- The rotating shell of a quadcopter's outrunner motor: it carries magnets round a fixed stator and drives the propeller.
- Heights are from the motor's mounting face, on the axis.
- Stator: 23 mm across, its coils reaching up to 13.7 mm. The motor's feet end at 3 mm, and leads pass out between them.
- A steel ring, 27.54 mm outside and 25.26 mm inside, is bonded in from 4.9 to 12.5 mm. Fourteen magnets line it, each spanning 19.5 degrees, 11.7 to 12.6 mm from the axis. Both need a stop at 12.5 mm.
- Shaft: a 5.53 mm seat above a 7 mm collar whose top is at 14.5 mm.
- The propeller's hub, 12.5 mm across, rests at 17.5 mm.
- Room: 17 mm radius.
- 30,000 rpm, 0.2 N m, 14.5 N upward. The coils need cooling air.
- Dusty fields; 12,000 a year.

At 30,000 rpm the shell must be light, strong and true, so it is turned from 7075-T6 bar; the openings are milled and the surface anodised.

The skirt is 29.2 mm outside and 27.6 mm inside. Its 0.8 mm wall, which thins to 0.35 mm at the lower edge, is enough because the steel ring stiffens it. It ends at 4.8 mm, covering the ring and leaving a way out for the leads.

The hub is 3 mm thick, from the shaft's collar to the propeller's seat. Its 5.5 mm bore is a press fit on the 5.53 mm shaft. The top face is 10.6 mm across, and the propeller is clamped on it.

Eighteen spokes, each 0.8 mm wide, leave openings from 6.35 to 13.3 mm radius for cooling air. A step at 12.5 mm stops the ring and magnets. The openings cut through it, but the spokes are 20 degrees apart and 0.8 mm wide, so every magnet still meets at least one. The roof's underside at 14.5 mm clears the coils by 0.8 mm.

The model, in CadQuery:

```python
"""Bell."""

import math
import cadquery as cq

STATOR_H = 6
STATOR_Z = 6
MAGNET_H = 7
BELL_D, BELL_BORE, BELL_Z, BELL_STOP, BELL_ROOF, SEAT_Z, SEAT_D = 29.2, 27.6, 4.8, STATOR_Z + (STATOR_H + MAGNET_H) / 2, 14.5, 17.5, 10.6
SPOKES, SPOKE_W, VENT_R = 18, 0.8, 13.3
LEDGE_R = 12.2
HUB_BORE = 5.5
BELL_OUTSIDE = [(BELL_D / 2 - 0.45, BELL_Z, 0), (BELL_D / 2, 6.8, 12), (BELL_D / 2, 16.4, 4.6), (SEAT_D / 2 + 0.3, SEAT_Z - 0.3, 0), (SEAT_D / 2, SEAT_Z, 0)]
BELL_INSIDE = [(HUB_BORE / 2, BELL_ROOF, 0), (LEDGE_R, BELL_ROOF, 1.2), (LEDGE_R, BELL_STOP, 0), (BELL_BORE / 2, BELL_STOP, 0), (BELL_BORE / 2, BELL_Z, 0)]


def outline(corners, plane):
    """A closed wire of straight sides on a workplane; each corner is (x, y, radius)."""
    spots, bends = [cq.Vector(c[0], c[1]) for c in corners], []
    for k, here in enumerate(spots):
        back, on = (spots[k - 1] - here).normalized(), (spots[(k + 1) % len(spots)] - here).normalized()
        half, radius = back.getAngle(on) / 2, corners[k][2]
        run = radius / math.tan(half)
        crown = here + (back + on).normalized() * (radius / math.sin(half) - radius) if radius else None
        bends.append((here + back * run, crown, here + on * run))
    last = bends[-1][2]
    wire = plane.moveTo(last.x, last.y)
    for start, crown, end in bends:
        wire = wire.lineTo(start.x, start.y)
        if crown is not None:
            wire = wire.threePointArc((crown.x, crown.y), (end.x, end.y))
    return wire.close()


def bell_vent():
    """One opening between two spokes, along +x."""
    half = math.pi / SPOKES
    apex = SPOKE_W / 2 / math.sin(half)
    wide = (VENT_R - apex) * math.tan(half)
    return [(apex, 0, 0.85), (VENT_R, -wide, 1.5), (VENT_R, wide, 1.5)]


lead = [(HUB_BORE / 2, SEAT_Z, 0), (HUB_BORE / 2, BELL_ROOF + 0.3, 0), (HUB_BORE / 2 + 0.3, BELL_ROOF, 0)]
bell = outline(BELL_OUTSIDE + lead + BELL_INSIDE[1:], cq.Workplane("XZ")).revolve(360, (0, 0, 0), (0, 1, 0))
vent = outline(bell_vent(), cq.Workplane("XY").workplane(offset=BELL_STOP - 0.1)).extrude(SEAT_Z)
for k in range(SPOKES):
    bell = bell.cut(vent.rotate((0, 0, 0), (0, 0, 1), k * 360 / SPOKES))

result = bell
```
